This is the long front leg on the left of a toy spider. It carries no weight; it swings about 9° each way, 2.5 times a second, and must look thick and hairy.

Datum: floor under the wheel axle, x left, y rearward, z up, in mm. The leg turns on a fixed upright post at (17.5, −20.5). The post tapers by 0.6° a side, from 3.55 across at its deck, z 4.8, to 3.4 at z 12, where a plate closes it. The leg behind it drives it through a slot 2.4 wide, centred at (19.25, −16) between z 6.1 and 10.7. The body wall lies within 11 of the post; its opening is 10.6 wide, from z 4.5 to 16.4, and points 43° forward of straight left.

The foot should end near (60, −97), well off the floor. If a child holds the leg, the drive starts to give way at 9 mN m and loads it with about 20 mN m at most. We build 200,000 a year.

The leg only has to look heavy, so it is one ABS moulding with fixed knees, flocked except at the hub and the neck. It is about 110 mm long along its bends and 7.5 to 10.5 mm thick. Solid, it would sink and swing sluggishly, so a groove from below leaves 2.2 mm of wall. The limb never doubles back over itself, so a two-plate mould whose parting follows the bends is enough.

The hub fills z 4.8 to 11.7, which leaves 0.3 mm under the plate. Its bore has the post's taper and is about 0.1 mm larger, so the play is the same at top and bottom. A neck of 5.4 mm gives the leg room to swing in the wall's opening.

A finger with a 2.3 mm ball, 4.8 mm from the pivot, lies in the driving slot with 0.1 mm of play. A held leg puts up to 20 / 4.8 = 4.2 N on it, little for a stem 1.5 mm wide and 4.6 mm high.

The model, in build123d:

```python
"""Left front leg. The origin lies on the floor under the middle of its post, z is up, and x points 58° forward of straight left."""

import math
from functools import cache
from build123d import *

DRAFT = 1.0
SEAT_DRAFT = 0.6
LIMBS = {
    "front": ((17.5, -20.5), -58, [(26.5, -27.5, 12.5, 10.5), (41.5, -43, 37, 9.7), (55.5, -72, 32.5, 9.4), (57.5, -80.5, 26.5, 8.7), (59.3, -88.5, 19.7, 8), (60.5, -97.5, 18.3, 7.5)]),
    "second": ((21, -11.5), -18, [(33, -14.4, 11.5, 9.6), (45, -17, 30, 10), (66.5, -25.5, 25, 9), (71, -26.5, 17, 9), (74.5, -27, 8.7, 8.2), (79.5, -29, 8.2, 9), (83, -31, 7.7, 7.8)]),
    "third": ((21, -0.3), 12, [(32.5, 0.1, 11.8, 10), (49, 4, 25.5, 9.5), (71, 8, 19.5, 9.2), (77, 9, 15.5, 8), (84, 10, 11, 9.3), (88.5, 12.5, 10, 9.5), (92.5, 15, 9, 7.2)]),
    "hind": ((19.7, 11), 42, [(28.5, 17, 11.3, 9.3), (40, 29, 28.5, 9.5), (56.5, 43.5, 25, 9.3), (60.5, 45.5, 19, 8), (65.5, 48, 12.5, 8.5), (68, 52, 9.5, 8.8), (70, 55.5, 7.7, 8)]),
    "palp": ((10, -26.5), -76, [(16.5, -36.5, 12, 9.3), (17.3, -45, 21.5, 8.8), (17.8, -62.5, 16, 7.2), (18, -68.5, 13, 7.2), (18, -74, 9, 7.5), (18, -78.5, 10.3, 7.5)]),
}
KNEE_BLEND = 5
LIMB_WALL = 2.2  # the underside of each limb is cored out
NECK_D, NECK_LENGTH = 5.4, 4.5
DECK, HUB_MID, HUB_TOP = 4.8, 7.8, 11.7
HUB_D = 6
POST_D = 3.4
PIVOT_PLAY = 0.1
HUB_BORE = POST_D + PIVOT_PLAY
PALP_HUB_D, PALP_POST_D, PALP_FLAT = 7.6, 5, 2.1
BALL_D, STEM_W, PRONG_ROOT, PRONG_TIP, FORK_PAST, LEVER_Z, LEVER_H = 2.3, 1.5, 1.5, 0.95, 1.1, 6.1, 4.6  # each leg rocks its neighbour the other way
INNER_ARM = 9.8
INNER_ANGLE = 200
INNER_BALL_D = 3.2


def polar(origin, reach, degrees):
    return (origin[0] + reach * math.cos(math.radians(degrees)), origin[1] + reach * math.sin(math.radians(degrees)))


def bearing(a, b):
    return math.degrees(math.atan2(b[1] - a[1], b[0] - a[0]))


def slope(degrees):
    return math.tan(math.radians(degrees))


def pillar(at, d, z0, z1, draft=DRAFT):
    """A round boss or core pin that grows from z0 and has the diameter d at its free end z1."""
    root = d / 2 + abs(z1 - z0) * slope(draft)
    return Solid.make_cone(root, d / 2, abs(z1 - z0), Plane((*at, z0), z_dir=(0, 0, z1 - z0))) if draft else Solid.make_cylinder(d / 2, abs(z1 - z0), Plane((*at, z0), z_dir=(0, 0, z1 - z0)))


def lead_in(at, d, z, way, size=0.3):
    """The countersink at the mouth of a hole that runs from z along way."""
    return Solid.make_cone(d / 2 + size, d / 2 - 0.1, size + 0.1, Plane((*at, z), z_dir=(0, 0, way)))


def ring(points):
    return Wire(Edge.make_spline([Vector(p) for p in points], periodic=True, parameters=list(range(len(points) + 1))))


def palp_post(grow):
    """The D section that keys a palp, seen in the palp's own frame."""
    with BuildSketch() as plan:
        Circle(PALP_POST_D / 2 + grow)
        with Locations((PALP_FLAT + grow + 2, 0)):
            Rectangle(4, 8, mode=Mode.SUBTRACT)
    return plan.face()


@cache
def limb_path(name):
    """Closely spaced balls along a limb, in its own frame: x, y, z, radius."""
    pivot, heading, joints = LIMBS[name]
    neck = polar(pivot, NECK_LENGTH + (1 if name == "palp" else 0), bearing(pivot, joints[0]))
    knots = [(*polar((0, 0), math.dist(pivot, p[:2]), bearing(pivot, p) - heading), p[2], p[3] / 2) for p in [(*pivot, HUB_MID, NECK_D - 0.8), (*neck, HUB_MID, NECK_D), *joints]]
    between = lambda a, b, t: tuple(u + (v - u) * t for u, v in zip(a, b))
    balls = [knots[0]]
    for a, b, c in zip(knots, knots[1:], knots[2:]):
        enter, leave = (between(b, p, min(0.5, KNEE_BLEND / math.dist(b[:3], p[:3]))) for p in (a, c))
        balls += [between(balls[-1], enter, k / 60) for k in range(1, 60)]
        balls += [between(between(enter, b, k / 40), between(b, leave, k / 40), k / 40) for k in range(41)]
    return balls + [between(balls[-1], knots[-1], k / 20) for k in range(1, 21)]


def limb_rows(name, wall=0):
    """x, y and z of the middle, half width and half height of a limb's sections, or of its core's."""
    balls = [(x, y, z, r - wall) for x, y, z, r in limb_path(name) if not wall or r > LIMB_WALL + 1 and x > NECK_LENGTH + 2]
    first, last = min(x - r for x, _, _, r in balls) if wall else 0, max(x + r for x, _, _, r in balls)
    tip = [0.05, 0.25, 0.7, 1.5]
    start = [first + t for t in tip] if wall else [0]
    count = round((last - tip[-1] - start[-1]) / 1.8)
    stations = start + [start[-1] + (last - tip[-1] - start[-1]) * k / count for k in range(1, count)] + [last - t for t in tip[::-1]]
    rows = []
    for at in stations:
        cuts = [(y, z, math.sqrt(r * r - (x - at) ** 2)) for x, y, z, r in balls if abs(x - at) < r]
        (y0, y1), (z0, z1) = ((min(c[k] - c[2] for c in cuts), max(c[k] + c[2] for c in cuts)) for k in (0, 1))
        rows.append((at, (y0 + y1) / 2, (z0 + z1) / 2, (y1 - y0) / 2, (z1 - z0) / 2))
    return rows


@cache
def limb_body(name):
    turns = [math.radians(30 * k - 90) for k in range(12)]
    return Solid.make_loft([ring([(x, y + wide * math.cos(t), z + high * math.sin(t)) for t in turns]) for x, y, z, wide, high in limb_rows(name)])


@cache
def limb_core(name, wall=LIMB_WALL):
    """The groove under a limb: a round roof on drafted flanks."""
    sections = []
    for x, y, z, wide, high in limb_rows(name, wall):
        roof = [Vector(x, y + wide * math.cos(t), z + high * math.sin(t)) for t in (math.radians(6 + 28 * k) for k in range(7))]
        depth = high + 9
        corners = [roof[-1], Vector(x, y - wide - depth * slope(2), z - depth), Vector(x, y + wide + depth * slope(2), z - depth), roof[0]]
        sections.append(Wire([Edge.make_spline(roof, parameters=list(range(7))), *(Edge.make_line(a, b) for a, b in zip(corners, corners[1:]))]))
    return Solid.make_loft(sections)


def finger(angle, reach, root, ball=BALL_D):
    with BuildSketch() as plan:
        half = [(0, root / 2), (reach - ball / 2 - 0.2, STEM_W / 2), (reach, STEM_W / 2)]
        Polygon(*[(x, -y) for x, y in half], *half[::-1], align=None)
        with Locations((reach, 0)):
            Circle(ball / 2)
    return Rot(0, 0, angle) * plan.face()


def fork(length, depth, ball=BALL_D):
    """It points along +x from the origin, and its prongs taper."""
    slot = ball + PIVOT_PLAY
    with BuildSketch() as plan:
        Polygon((0, -slot / 2 - PRONG_ROOT), (length, -slot / 2 - PRONG_TIP), (length, slot / 2 + PRONG_TIP), (0, slot / 2 + PRONG_ROOT), align=None)
        with Locations((length + 10 - depth, 0)):
            SlotOverall(20, slot, mode=Mode.SUBTRACT)
        fillet(plan.vertices().group_by(Axis.X)[-1], 0.35)
    return plan.face()


PAIRS = [("second", "front"), ("second", "third"), ("third", "hind")]  # the leg with the fork, and the leg with the finger


def pair_point(forked, fingered):
    return tuple((u + v) / 2 for u, v in zip(LIMBS[forked][0], LIMBS[fingered][0]))


@cache
def limb(name):
    pivot, heading, _ = LIMBS[name]
    hub = PALP_HUB_D if name == "palp" else HUB_D
    levers = []
    for pair in PAIRS:
        way, reach = bearing(pivot, pair_point(*pair)) - heading, math.dist(pivot, pair_point(*pair))
        if name in pair:
            levers.append((Rot(0, 0, way) * fork(reach + FORK_PAST, FORK_PAST + BALL_D / 2 + 0.4) if name == pair[0] else finger(way, reach, 4.4), LEVER_Z, LEVER_H))
    if name == "second":
        levers.append((finger(INNER_ANGLE - heading, INNER_ARM, 4, INNER_BALL_D), DECK, HUB_MID - DECK))
    with BuildPart() as part:
        add([pillar((0, 0), hub - 0.1, HUB_MID, DECK), pillar((0, 0), hub - 0.15, HUB_MID, HUB_TOP, math.degrees(math.atan((0.025 + (HUB_MID - DECK) * slope(DRAFT)) / (HUB_TOP - HUB_MID))))])
        for lever, z, height in levers:
            extrude(Pos(0, 0, z) * lever, height, dir=(0, 0, 1))
        add(limb_body(name))
        add(limb_core(name), mode=Mode.SUBTRACT)
        if name == "palp":
            extrude(Pos(0, 0, DECK) * palp_post(0.13), HUB_TOP - DECK, taper=SEAT_DRAFT, mode=Mode.SUBTRACT)
        else:
            add([pillar((0, 0), HUB_BORE, DECK, HUB_TOP, SEAT_DRAFT), lead_in((0, 0), HUB_BORE + 0.1, DECK, 1)], mode=Mode.SUBTRACT)
    return part.part


result = limb('front')
```
